- Supports the outer end of a short drive shaft inside a submerged, grease-packed chain case. 40 a year.
- Datum: the shaft's axis and the middle of the case's lid, a flat 2 mm steel plate square to that axis.
- Holds a 6204 bearing, 47 mm outside and 14 mm wide, centred on the lid's thickness. The shaft ends flush with the bearing's outer face.
- The shaft is located lengthwise by another bearing, so this one must be free to shift a little.
- Inside the case, the sprocket's face is 16 mm from the datum. The chain on it reaches to 5.5 mm from the datum, but stays 42 mm off the shaft's axis.
- Radial load: about 3.6 kN, when the drive jams.
- Water and sludge outside must not get in. The seat must line up with the case's mounting face after welding.
- This is the machine's widest point, so it should stand out as little as possible.

A blind cup keeps the water out without any seal, since the shaft needn't pass through. I turn it from 304 bar, 58 mm across and 21 mm long, and weld it into a hole in the lid.

With the bearing in the lid's own plane, the 3.6 kN pushes along the sheet and doesn't bend it: 3600 / (58 × 2) = 31 MPa. The wall round the bearing is 5.5 mm.

The seat is 47.02 mm, a sliding fit, because this outer ring stands still and has to float. It is 17.5 mm deep: 2 mm ahead of the bearing and 1.5 mm behind it for the float. The end wall is 3.5 mm, so the cup stands only 11 mm outside the lid. A 1 mm lead-in helps the bearing start.

Welding moves thin sheet, so the bore is left undersize and finished from the mounting face afterwards.

CAD program (CadQuery, mm):

```python
"""Case boss."""

import cadquery as cq

BEARINGS = {6204: (20, 47, 14, 28.6)}  # bore, outside, width, inner ring
H7 = 0.02
CASE_BOSS = (58, 21)
CASE_BOSS_BORE = 17.5


def make_case_boss(stock=0):
    """A cup in which the drive shaft's outer bearing floats; stock: in the bore, which is finished after welding.

    Z runs along the shaft's axis, out of the case; z = 0 is the cup's open end, 9 mm inside the middle of the lid.
    """
    diameter, height = CASE_BOSS
    bore = cq.Workplane("XY").circle((BEARINGS[6204][1] + H7 - stock) / 2).extrude(CASE_BOSS_BORE)
    return (
        cq.Workplane("XY")
        .circle(diameter / 2)
        .extrude(height)
        .edges("%CIRCLE")
        .chamfer(0.5)
        .cut(bore)
        .faces("<Z")
        .edges(cq.selectors.RadiusNthSelector(0))
        .chamfer(1 + stock / 2)
    )


result = make_case_boss()
```
